- A stop along the lower long side of a tilted squaring table, against which steel blanks come to rest.
- Datum: the table's centre, on top of its 3 mm steel sheet.
- The stop's face must be 530 mm from the datum; the sheet ends at 545 mm.
- Blanks roll on balls, 20 mm above the sheet, and are up to 2,000 mm long.
- A second stop stands square to this one, its face 1,295 mm along the table.
- A 100 kg blank presses on it with 250 N and arrives with a light knock.
- A gripper comes down close by, so the stop should stay low.
- 150 a year; oily surroundings.

The blank's edge arrives 20 mm above the sheet. A flat bar 30 mm high reaches 10 mm above the blank's underside and stays below the gripper.

At 10 mm thick the bar fits between the stop face and the sheet's edge, and leaves 5 mm for the seam behind. The 250 N load hardly bends it. Mild steel flat bar needs only a saw cut and welds straight to the sheet.

It is 2,500 mm long and centred, so a 2,000 mm blank lies against it along nearly its whole edge. It ends 45 mm short of the other stop's face. The open corner keeps a burr or trapped scale from holding the blank off both stops.

The part in build123d (millimetres):

```python
"""Long fence, drawn on end: its length runs up z from 0, its 10 mm thickness lies along x and its 30 mm height along y.

On the table this origin lies 535 mm from the datum toward the lower long side, 1,250 mm along the table away from the second stop, and 15 mm above the sheet.
"""

import math
from collections import namedtuple
from functools import cache
from build123d import *

PITCH = {3: 0.5, 4: 0.7, 5: 0.8, 6: 1, 8: 1.25, 10: 1.5, 12: 1.75, 16: 2, 20: 2.5}
TAP_DRILL = {3: 2.5, 4: 3.3, 5: 4.2, 6: 5, 8: 6.8, 10: 8.5, 12: 10.2, 16: 14, 20: 17.5}
CLEARANCE = {3: 3.4, 4: 4.5, 5: 5.5, 6: 6.6, 8: 9, 10: 11, 12: 13.5, 16: 17.5, 20: 22}
COUNTERBORE = {5: 10, 6: 11, 8: 15, 10: 18, 12: 20, 16: 26, 20: 36}


def oblong(x0, y0, x1, y1, r=0):
    return [(x0, y0, r), (x1, y0, r), (x1, y1, r), (x0, y1, r)]


def outline(points, plane=Plane.XY, lofted=False):
    """The face inside corners (x, y) or rounded corners (x, y, radius); a loft's corners are cubic curves."""
    if sum(a[0] * b[1] - a[1] * b[0] for a, b in zip(points, [*points[1:], points[0]])) < 0:
        points = points[::-1]
    corners, edges = [], []
    for before, p, after in zip([points[-1], *points], points, [*points[1:], points[0]]):
        at = Vector(p[0], p[1])
        if len(p) < 3 or not p[2]:
            corners.append([at])
            continue
        a, b = ((Vector(q[0], q[1]) - at).normalized() for q in (before, after))
        half = math.acos(a.dot(b)) / 2
        run = p[2] / math.tan(half)
        pull = run - 4 / 3 * p[2] * math.tan((math.pi / 2 - half) / 2)
        between = [at + a * pull, at + b * pull] if lofted else [at + (a + b).normalized() * (p[2] / math.sin(half) - p[2])]
        corners.append([at + a * run, *between, at + b * run])
    for corner, following in zip(corners, [*corners[1:], corners[0]]):
        if len(corner) > 1:
            edges.append((Edge.make_bezier if lofted else Edge.make_three_point_arc)(*corner))
        if (corner[-1] - following[0]).length > 1e-5:
            edges.append(Edge.make_line(corner[-1], following[0]))
    return plane * Face(Wire(edges))


def section(profile):
    """The half section (radius, z) of a round piece."""
    return outline(profile, Plane.XZ)


def drill_depth(holes):
    """How deep the full diameter of the drill goes."""
    return holes.depth + (3 * PITCH[holes.d] if holes.kind == "tap" else 0)


def ream_drill(d):
    return d - (0.2 if d < 13 else 0.5)


def drill(patterns):
    """Puts hole patterns into the part that is being built."""
    room = []
    for holes in patterns:
        r, deep = (CLEARANCE[holes.d] if holes.kind == "clear" else holes.d) / 2, drill_depth(holes)
        mouth = [(0, -holes.sink - 1), (COUNTERBORE[holes.d] / 2, -holes.sink - 1), (COUNTERBORE[holes.d] / 2, 0), (r, 0)] if holes.sink else [(0, -1), (r, -1)]
        core = TAP_DRILL[holes.d] / 2 if holes.kind == "tap" else 0
        end = [(r, holes.depth), (core, holes.depth), (core, deep), (0, deep + 0.6 * core)] if core else [(r, deep + 1), (0, deep + 1)]
        if holes.kind == "ream blind":
            core = ream_drill(holes.d) / 2
            end = [(r, deep), (core, deep), (0, deep + 0.6 * core)]
        tool = Solid.revolve(section(mouth + end), 360, Axis.Z)
        room += [Plane(spot, z_dir=holes.way) * tool for spot in holes.spots]
    add(room, clean=False, mode=Mode.SUBTRACT)


Sawn = namedtuple("Sawn", "wide high wall length holes slope", defaults=[(), None])


def sawn(sizes):
    """Adds a length of box section, or of flat bar if it has no wall."""
    x, y, wall = sizes.wide / 2, sizes.high / 2, sizes.wall
    length = sizes.length + (sizes.wide if sizes.slope else 0)
    extrude(outline(oblong(-x, -y, x, y, 2 * wall)), length)
    if wall:
        extrude(outline(oblong(wall - x, wall - y, x - wall, y - wall, wall)), length, mode=Mode.SUBTRACT)
    if sizes.slope:
        split(bisect_by=Plane((0, 0, sizes.length), z_dir=(-sizes.slope[0], -sizes.slope[1], 1)), keep=Keep.BOTTOM)
    if sizes.holes:
        drill(sizes.holes)


LONG_FENCE = Sawn(10, 30, 0, 2500)


@cache
def make_long_fence():
    with BuildPart() as part:
        sawn(LONG_FENCE)
    return part.part


result = make_long_fence()
```
